A game console's front panel has two decorative light windows. Behind them we need something that glows cyan and keeps fingers out.

Seen from the front, with the origin midway between the windows: each is 144 mm wide, one from 16.5 to 35.5 mm above the origin and the other the same distance below. The panel is flat inside over a width of 216 mm. The console's floor is 49.3 mm below the origin and its top frame 44.3 mm above.

A 150 mm LED strip lies on the floor, its near side 23 mm behind the panel's inner face. It uses 1.5 W, so heat is slight.

Children will poke at the windows. The panel is painted steel, and no fixings may show in front. 500 consoles a year.

One sheet can cover both windows, so there's one piece to place instead of two. I make it 170 x 83 mm. That overlaps the windows by 13 mm at the sides and 6 mm above and below, which is the land for bonding it to the panel's inner face. The 33 mm of panel between the windows must be bonded to it too. No screw shows.

It stays inside the flat part of the panel and clears the floor by 7.8 mm and the top frame by 2.8 mm.

The material is 3 mm cyan acrylic, so the colour is in the sheet and can't be scratched off. The strip then stands 20 mm behind it. A finger pushes the sheet away from the panel, so only the bond holds it. With the middle bonded as well as the edges, the finger meets a span of at most 19 mm; with the edges alone it would be 71 mm.

It's laser cut with 3 mm corners. The outline is a plain rectangle, so no tool is needed, and a change of colour is only a change of sheet.

The part in FreeCAD (millimetres):

```python
"""Diffuser."""

import FreeCAD as App
import Part
from FreeCAD import Vector

HEADER_T = 3
GLOW_W = 144
GLOW_OUT = 35.5


def around(u, v, w, h, t, r):
    """A plate of thickness t centred on (u, v), with its upright corners rounded to r."""
    plate = Part.makeBox(w, h, t, Vector(u - w / 2, v - h / 2, 0))
    corners = [e for e in plate.Edges if e.BoundBox.ZLength > t / 2]
    return plate.makeFillet(r, corners)


result = around(0, 0, GLOW_W + 26, 2 * GLOW_OUT + 12, HEADER_T, 3)
Part.show(result)
```
